Magnets of a servo motor's rotor are glued to a core of stacked sheets, 45 mm long, on a 30 mm shaft.

- The shaft's knurl is 30.06 mm across. A 6 mm key stands 2.5 mm out of it and drives the core with up to 12 N m.
- Eight magnets in each of two rows, each row half the core's length. Their inner face has a radius of 31.05 mm and spans 42 degrees.
- The rows must be turned 7.5 degrees against each other, to cancel cogging.
- The magnets must be evenly spaced when glued.
- Round slugs of 0.5 mm electrical steel, 72 mm across, are left over from the stator, as many as are needed.
- 1,800,000 a year, ninety to a rotor.

The slugs are free, so each sheet is stamped from one in 0.5 mm M400-50A. A compound die cuts bore, keyway and rim in one stroke, which keeps them true to each other.

The rim is 62 mm across and leaves 0.05 mm for glue under the magnets. Between neighbours there are 3 degrees, about 1.6 mm at that radius, so eight ridges 1.5 mm wide and 0.8 mm high space them without a jig.

The keyway does the skewing. It sits 3.75 degrees off the middle of a magnet. Forty-five sheets stacked one way and forty-five turned over put the two rows 7.5 degrees apart on one straight key, with one die. The keyway is 6.04 mm wide, close on the key's sides, and 0.3 mm clear over its top. The 30 mm bore presses onto the knurl.

The part in CadQuery (millimetres):

```python
"""Rotor lamination."""

import cadquery as cq

SHEET_T = 0.5
CORE_D, CORE_BORE, POLES, ROW_TURN = 62, 30, 8, 7.5
CORE_KEYWAY_PLAY, CORE_KEYWAY_ROOM = 0.04, 0.3
RIDGE_W, RIDGE_H, RIDGE_R = 1.5, 0.8, 0.3
KEY_W = 6
KEY_DEPTH = 3.5

# the ridges space the magnets
ridges = (
    cq.Workplane("XY")
    .polarArray(CORE_D / 2, 180 / POLES + ROW_TURN / 2, 360, POLES)
    .rect(2 * RIDGE_H, RIDGE_W)
    .extrude(SHEET_T)
    .edges("|Z")
    .fillet(RIDGE_R)
)

keyway = (
    cq.Workplane("XY")
    .box(
        CORE_BORE / 2 + KEY_W - KEY_DEPTH + CORE_KEYWAY_ROOM,
        KEY_W + CORE_KEYWAY_PLAY,
        SHEET_T,
        centered=(False, True, False),
    )
    .edges("|Z")
    .fillet(0.3)
)

lamination = (
    cq.Workplane("XY")
    .circle(CORE_D / 2)
    .circle(CORE_BORE / 2)
    .extrude(SHEET_T)
    .union(ridges)
    .cut(keyway)
)

result = lamination
```
